A toy's cage turns at about 180 rpm on a loose 1.7 mm carbon axle, and this part is the bearing at each end; 400,000 a year. Distances are along the axle from its middle. The outer end is pressed into the wheel's plug, whose 2.3 mm socket has ribs that leave 2.1 mm between them and a floor at 40.5 mm. The inner end turns in the body's 2.45 mm counterbore, from 12.1 mm in to a shoulder at 10.7 mm. It must also keep the body centred between the wheels and take side knocks. A knock across the hub puts 7.5 N at 46 mm.

Bearing, spacer and side stop can all be one plain tube that runs from the plug's floor almost to the body's shoulder.

- Length: 40.5 − 10.7 = 29.8 mm, less 0.3 mm of float, gives 29.5 mm.
- Outside 2.2 mm: 0.1 mm tight on the plug's ribs and 0.25 mm free in the counterbore.
- Inside 1.8 mm: 0.1 mm free on the axle. The surface slides at only 17 mm/s, so no ball bearing is needed.

The wall is then 0.2 mm, and the material must be strong. If the tube took all the bending at the counterbore's mouth, it would see 7.5 N × 34 mm / 0.58 mm³ = 440 MPa. Soft stainless would stay bent; hard spring stainless doesn't.

Stock tube is sawn to length and tumbled, which takes off the burrs that would score the carbon.

CAD program (CadQuery, mm):

```python
"""Axle sleeve. Its axis is z; z = 0 is the inner end, 11 mm from the axle's middle when the sleeve is on the plug's floor."""

import cadquery as cq

SLEEVE_D = 2.2
SLEEVE_WALL = 0.2
SLEEVE_LENGTH = 29.5

result = (
    cq.Workplane("XY")
    .circle(SLEEVE_D / 2)
    .circle(SLEEVE_D / 2 - SLEEVE_WALL)
    .extrude(SLEEVE_LENGTH)
)
```
